- Closes the front of the hanging core in a motorised ball, and carries that end in the bearing of a shell that turns round it at radius 18.2.
- Datum, mm: ball centre, z forwards on the drive axis, y up.
- Rear housing: rim at z 0, radius 16.75 to 17.75. Screw bosses 3.2 wide at (±14.3, 0), tops z 5, for 1.4 mm screws with 2.7 heads. Pegs 1.4 x 2 at (±7.6, 13.16).
- Nylon bearing: bore 14.28, z 13 to 15.8; its rear face reaches radius 8.5.
- Circuit board: front face z 10.8, radius 11.5, cut off straight below y −6.3; must not lift.
- On it: USB-C socket 8.94 x 3.16 at (0, −2.9), rim z 17.8; switch stem 2.5 at (0, 3.1), top z 18.8; lamps at radius 9.9, at 0, 60, 120 and 180 degrees.
- Motor's back: z 9, axis (0, −6). Ballast's front: z 3.3, radius 11.8 to 16.3, below y −5.5. Neither may creep forwards.
- A thumb pushes 50 N on the front face through a soft cap, and must not load the socket.
- 200,000 a year.

The neck is a bearing, so the hood is acetal, which runs well on the nylon bush. It is injection moulded with the neck formed all round by one cavity, so no parting line rubs.

The neck is 14 mm across, which leaves 0.28 mm play. Its face ends at z 17.9, which is 0.1 mm over the socket's rim, so a hard thumb's push meets the hood before the socket. A shoulder at z 12.8 leaves 0.2 mm to the bush and limits forward travel.

The windows follow the parts behind them: 9.2 x 3.5 mm for the socket, 3 mm for the stem and 2.4 mm for each lamp. Four short posts hold the board down at z 10.8. One rib ends at the motor's back, and two end 0.1 mm in front of the ballast.

The screw heads sink into wells, so they don't stand out of the dome as the shell turns round it. The wall is 1 mm.

The model, in CadQuery:

```python
"""Core hood."""

import math
import cadquery as cq

draft_angle = 0.6
lead_in, fine_lead_in = 0.3, 0.15
root_round = 0.25
end_play = 0.1
bush_flange_r = 8.5
bush_z = (13, 15.8)
thrust_play = 0.2
core_r, core_wall = 17.75, 1
core_room_r = core_r - core_wall
bulkhead_front = -6
hood_under = 11.5
hood_top = hood_under + core_wall
neck_r, neck_top = 7, 17.9  # its face stands over the USB socket's rim, and stops the cap's pad under a hard push
shoulder_top = bush_z[0] - thrust_play
rib_t = 1.15  # at the root
peg_d = 1.4
peg_len = 2
peg_r = 15.2
peg_angles = (60, 120)
peg_play = 0.15
board_pad_d, board_pad_r, board_pad_angles = 1.6, 10.2, (45, 135, 205, 335)
motor_stop_w, motor_stop_y = 3.6, -9.2
ballast_stop_x = 5
clear_d = 1.6
boss_d = 3.2
well_d = 3.2
hood_screw_x = 14.3
hood_boss_top = 5
motor_len = 15
motor_back = bulkhead_front + motor_len
ballast_r = (11.8, 16.6)
ballast_front = 3.3
board_t = 0.8
end_board_z = 10
end_board_face = end_board_z + board_t
usb_y = -2.9
usb_window = (9.2, 3.5)
switch_y = 3.1
stem_window_d, window_lead_in = 3, 0.4
lamp_r, lamp_angles, lamp_window_d = 9.9, (0, 180, 60, 120), 2.4  # two of each colour, so that the soft cap's strap, which turns with the shell, never hides both


def across(radius, offset):
    """On a sphere about the centre: the distance from the axis at a height, or the height at a distance."""
    return math.sqrt(radius**2 - offset**2)


def polar(radius, angle):
    return radius * math.cos(math.radians(angle)), radius * math.sin(math.radians(angle))


def lean(height, angle=draft_angle):
    """How far a drafted wall leans over that height."""
    return abs(height) * math.tan(math.radians(angle))


hood_screws_at = [(hood_screw_x, 0), (-hood_screw_x, 0)]


def halfway(radius, height):
    """The middle of a sphere's half section between the height 0 and that height."""
    return polar(radius, math.degrees(math.asin(height / radius)) / 2)


def turned(*corners):
    """A round body from the corners (r, z) of its half section."""
    return cq.Workplane("XZ").polyline(corners).close().revolve(360, (0, 0, 0), (0, 1, 0))


def inside_corners(part):
    """The sharp edges along which two faces fold in on each other."""

    def folds_in(edge):
        faces = edge.ancestors(part, "Face").Faces()
        if len(faces) != 2:
            return False
        middle = edge.positionAt(0.5)
        a, b = (face.normalAt(middle).normalized() for face in faces)
        return math.degrees(a.getAngle(b)) > 15 and part.isInside(
            middle + (a - b).normalized() * (1 / 30) + (a + b).normalized() * (1 / 1000)
        )

    return [edge for edge in part.Edges() if folds_in(edge)]


def rib(xs, ys, root, tip):
    """A drafted rib, narrowing from the height root towards tip."""
    return (
        cq.Workplane("XY", origin=(sum(xs) / 2, sum(ys) / 2, root))
        .rect(max(xs) - min(xs), max(ys) - min(ys))
        .extrude(tip - root, taper=draft_angle)
    )


def lug(radius, width, root, tip):
    """A boss at that radius on +x, with a web as wide as itself that runs out to the wall."""
    at_root = width / 2
    at_tip = at_root - lean(tip - root)
    web = (
        cq.Workplane("YZ")
        .polyline([(-at_root, root), (at_root, root), (at_tip, tip), (-at_tip, tip)])
        .close()
        .extrude(2 * width)
    )
    boss = (
        cq.Workplane("YZ")
        .polyline([(0, root), (at_root, root), (at_tip, tip), (0, tip)])
        .close()
        .revolve(180, (0, 0, 0), (0, 1, 0))
    )
    return web.union(boss).translate((radius, 0, 0))


def post(d, root, tip):
    """A drafted round boss of diameter d at its tip."""
    return turned((0, root), (d / 2 + lean(tip - root), root), (d / 2, tip), (0, tip))


def bore(d, mouth, floor, edge=lead_in):
    """The room of a cored hole, with its lead-in."""
    way = math.copysign(edge, floor - mouth)
    return turned((0, mouth), (d / 2 + edge, mouth), (d / 2, mouth + way), (d / 2, floor), (0, floor))


neck_lean = lean(neck_top - shoulder_top)
neck_bore_r, neck_under = neck_r - core_wall, neck_top - core_wall
seat_z = hood_boss_top + core_wall

# Features that hang from the wall: screw wells, peg sockets, ribs that close the ballast's pocket
screw_lug = lug(hood_screw_x, well_d + 2 * core_wall + 2 * lean(hood_top - hood_boss_top), hood_top, hood_boss_top)
hood = screw_lug.union(screw_lug.rotate((0, 0, 0), (0, 0, 1), 180))
for angle in peg_angles:
    hood = hood.union(lug(peg_r, boss_d + 2 * lean(hood_under), hood_under, 0).rotate((0, 0, 0), (0, 0, 1), angle))
for x in (ballast_stop_x, -ballast_stop_x):
    hood = hood.union(rib((x - rib_t / 2, x + rib_t / 2), (-core_r, -ballast_r[0]), hood_under, ballast_front + end_play))
hood = hood.intersect(cq.Workplane("XY").sphere(core_r - core_wall / 2).rotate((0, 0, 0), (0, 0, 1), 90))

# Dome, thrust shoulder and neck
section = (
    cq.Sketch()
    .segment((core_room_r, 0.0), (core_r, 0.0))
    .arc((core_r, 0.0), halfway(core_r, hood_top), (across(core_r, hood_top), hood_top))
    .segment((across(core_r, hood_top), hood_top), (bush_flange_r, hood_top))
    .segment((bush_flange_r - lead_in, shoulder_top))
    .segment((neck_r + neck_lean / 2, shoulder_top))
    .segment((neck_r - neck_lean / 2, neck_top - lead_in))
    .segment((neck_r - lead_in, neck_top))
    .segment((0.0, neck_top))
    .segment((0.0, neck_under))
    .segment((neck_bore_r, neck_under))
    .segment((neck_bore_r + neck_lean, hood_under))
    .segment((across(core_room_r, hood_under), hood_under))
    .arc((across(core_room_r, hood_under), hood_under), halfway(core_room_r, hood_under), (core_room_r, 0.0))
    .assemble()
)
for r, z in (
    (bush_flange_r, hood_top),
    (neck_r + neck_lean / 2, shoulder_top),
    (neck_bore_r, neck_under),
    (across(core_room_r, hood_under), hood_under),
):
    section = section.vertices(cq.selectors.NearestToPointSelector((r, z, 0))).fillet(root_round).reset()
hood = hood.union(cq.Workplane("XZ").placeSketch(section).revolve(360, (0, 0, 0), (0, 1, 0)))

well = lug(hood_screw_x, well_d + 2 * lean(neck_top - seat_z), neck_top, seat_z)
hood = hood.cut(well).cut(well.rotate((0, 0, 0), (0, 0, 1), 180))
for x, y in hood_screws_at:
    hood = hood.cut(bore(clear_d, seat_z, hood_boss_top, fine_lead_in).translate((x, y, 0)))
for x, y in [polar(peg_r, angle) for angle in peg_angles]:
    hood = hood.cut(bore(peg_d + peg_play, 0, 2 * peg_len).translate((x, y, 0)))
for x, y in [polar(board_pad_r, angle) for angle in board_pad_angles]:
    hood = hood.union(post(board_pad_d, hood_under, end_board_face).translate((x, y, 0)))
hood = hood.union(
    rib((-motor_stop_w / 2, motor_stop_w / 2), (motor_stop_y - core_wall / 2, motor_stop_y + core_wall / 2), hood_under, motor_back)
)
roots = [edge for edge in inside_corners(hood.solids().val()) if edge.Length() > 3 * core_wall]
hood = hood.newObject(roots).fillet(root_round)

windows = (
    cq.Workplane("XY", origin=(0, 0, neck_top))
    .pushPoints([(0, usb_y)])
    .slot2D(*usb_window)
    .pushPoints([(0, switch_y)])
    .circle(stem_window_d / 2)
    .extrude(-2 * core_wall)
)
hood = hood.cut(windows)
hood = hood.edges(cq.selectors.NearestToPointSelector((0, switch_y, neck_under))).chamfer(window_lead_in)
lamp_windows = (
    cq.Workplane("XY", origin=(0, 0, hood_under))
    .pushPoints([polar(lamp_r, angle) for angle in lamp_angles])
    .circle(lamp_window_d / 2)
    .extrude(core_wall)
)
hood = hood.cut(lamp_windows)

result = hood
```
